Inside a lockable arm, a sleeve round a motor pushes on a thin rod. This part passes the force from one to the other. Datum: the sleeve's end face.

- The sleeve is 40.9 mm outside with a 36.4 mm bore. The motor's end lies 2.5 mm inside it and must not be touched. On one side a slot for the motor's plug, 13.5 mm wide and 11.25 mm deep, opens the sleeve's end face.
- The rod is 12 mm across, on the same axis, and its foot stands 8 mm beyond the datum.
- Force: 12.5 kN, on and off at every locking.
- The part slides with the sleeve by about a millimetre in a 41 mm bore.
- The bore steps in 24.5 mm beyond the datum.
- It must keep rod and sleeve centred.
- Greased and enclosed. 100 a year.

The force comes in at a thin rim and leaves at a 12 mm spot in the middle, so this is a round plate in bending. I turn it from heat-treated 42CrMo4.

The web under the rod is 10 mm thick. Taken as a plate resting on a full 38.6 mm circle, it sees about 150 MPa. The sleeve's slot leaves 41° of that circle bare, which raises this to about 170 MPa, still well inside what this steel bears through repeated locking. The rod's foot presses on it with over 110 MPa, which the steel bears too.

A spigot 36.3 mm across enters the sleeve by 2 mm. It centres the cap and stops 0.5 mm short of the motor. On the other side a recess, 12.2 mm across and 3 mm deep, holds the rod's foot on the axis. The rim is 40.9 mm across, like the sleeve, and slides in the bore. The cap ends 11 mm past the datum, far from the step.

CAD program (FreeCAD, mm):

```python
"""Sleeve cap. The datum, the sleeve's end face, lies at z = SLEEVE_TOP = 207.5; z points toward the rod."""

import FreeCAD as App
import Part
from FreeCAD import Vector

LEAD_IN = 0.5
HOLD_BORE_R = 20.5
PUSH_D = 12
ROD_SEAT = 3
MOTOR_Z = 93
MOTOR_D = 36
MOTOR_L = 112
CAP_WEB = 10
SLEEVE_TOP = MOTOR_Z + MOTOR_L + 2.5

CAP_TOP = SLEEVE_TOP - 2 + CAP_WEB + ROD_SEAT

z, floor = SLEEVE_TOP, CAP_TOP - ROD_SEAT
cap = Part.makeCylinder(HOLD_BORE_R - 0.05, CAP_TOP - z, Vector(0, 0, z))
cap = cap.makeChamfer(LEAD_IN, [e for e in cap.Edges if abs(e.CenterOfMass.z - CAP_TOP) < 1e-4])
spigot = Part.makeCylinder(MOTOR_D / 2 + 0.15, 2, Vector(0, 0, z - 2))
seat = Part.makeCylinder(PUSH_D / 2 + 0.1, ROD_SEAT + 1, Vector(0, 0, floor))
cap = cap.fuse(spigot).cut(seat).removeSplitter()

result = cap
Part.show(result)
```
